Boom and dipperstick of a backhoe are each moved by a double-acting hydraulic cylinder. This part is its tube. Lengths run from the base end.

- The base's spigot, 62.8 mm across, fills the first 10 mm and is welded on last.
- The piston is 62.8 mm across and 30 mm long, with a 100 mm stop sleeve in front, and travels 396 mm.
- The gland reaches 56 mm into the far end: a 14 mm nose, 53 mm across; a 20 mm land, 62.9 mm across, with an O-ring; 18 mm of M68 x 1.5 thread; then a 4 mm neck, 65 mm across.
- Oil enters the far end beside the gland's nose, 6 mm from its tip, through a port block welded outside.
- 172 bar at most.
- The boom leaves 100 mm between its side plates.
- Outdoors, 800 a year.

Adding up what goes inside gives the length: 10 + 30 + 100 + 396 + 56 = 592 mm. The bore is 63 mm, to suit piston and gland.

I take S355 tube, 75 mm outside. With a 6 mm wall, 172 bar makes 100 MPa at the bore, and there is room to spare inside the boom. The thinnest place is the relief behind the thread, 68.4 mm across. It lies outside the O-ring, so it carries only the gland's pull. That is greatest at full stroke, when the stop sleeve presses on the gland: 172 bar on the whole bore makes 54 kN, or 72 MPa.

The tube is sawn, its ends are turned, and the port block is welded on before honing, so that the heat can't spoil the finished bore. A 6 mm taper from 66.4 to 63 mm leads the seals in past the thread. The 8 mm oil hole sits 542 mm along, beside the gland's nose, so the piston's seal never crosses its edge in service. It does cross it once, when the piston is put in from the far end. There the seal, which the bore squeezes by 0.7 mm, swells into the hole, and a sharp edge could cut it. So the edge inside the bore is rounded by 1 mm, after honing. A 3 mm chamfer at the base end makes the weld groove.

CAD program (FreeCAD, mm):

```python
"""Arm barrel."""

import FreeCAD as App
import Part
from FreeCAD import Vector

stroke = 396
sleeve = 100
bore = 63
barrel_d = 75
spigot_len = 10
piston_len = 30
nose_len = 14
land_len = 24  # from the gland's nose to the start of the tube's thread
gland_thread_d = 68
gland_thread_len = 18
gland_in = nose_len + land_len + gland_thread_len
fine_pitch = 1.5
relief = 4
lead_in = 6
gland_core_d = gland_thread_d - 1.083 * fine_pitch
oil_d = 8
oil_round = 1  # on the hole's edge in the bore, after honing: the piston's seal crosses it on its way in

barrel_len = spigot_len + piston_len + sleeve + stroke + gland_in
head_port_z = barrel_len - gland_in + 6

thread = barrel_len - gland_thread_len - relief
# the profile in YZ keeps the seam of the revolved faces clear of the oil hole
profile = Part.makePolygon([
    Vector(0, y, z)
    for y, z in [
        (bore / 2, 0),
        (barrel_d / 2 - 3, 0),
        (barrel_d / 2, 3),
        (barrel_d / 2, barrel_len),
        (gland_thread_d / 2, barrel_len),
        (gland_thread_d / 2, thread + relief),
        (gland_thread_d / 2 + 0.2, thread + relief),
        (gland_thread_d / 2 + 0.2, thread),
        (gland_core_d / 2, thread),
        (bore / 2, thread - lead_in),
        (bore / 2, 0),
    ]
])
body = Part.Face(profile).revolve(Vector(0, 0, 0), Vector(0, 0, 1), 360)

oil_port = Part.makeCylinder(oil_d / 2, barrel_d, Vector(0, 0, head_port_z), Vector(1, 0, 0))

bore_edge = App.BoundBox(
    bore / 2 - 1, -oil_d, head_port_z - oil_d,
    bore / 2 + 1, oil_d, head_port_z + oil_d,
)

body = body.cut(oil_port)
result = body.makeFillet(oil_round, [e for e in body.Edges if bore_edge.isInside(e.CenterOfMass)])
Part.show(result)
```
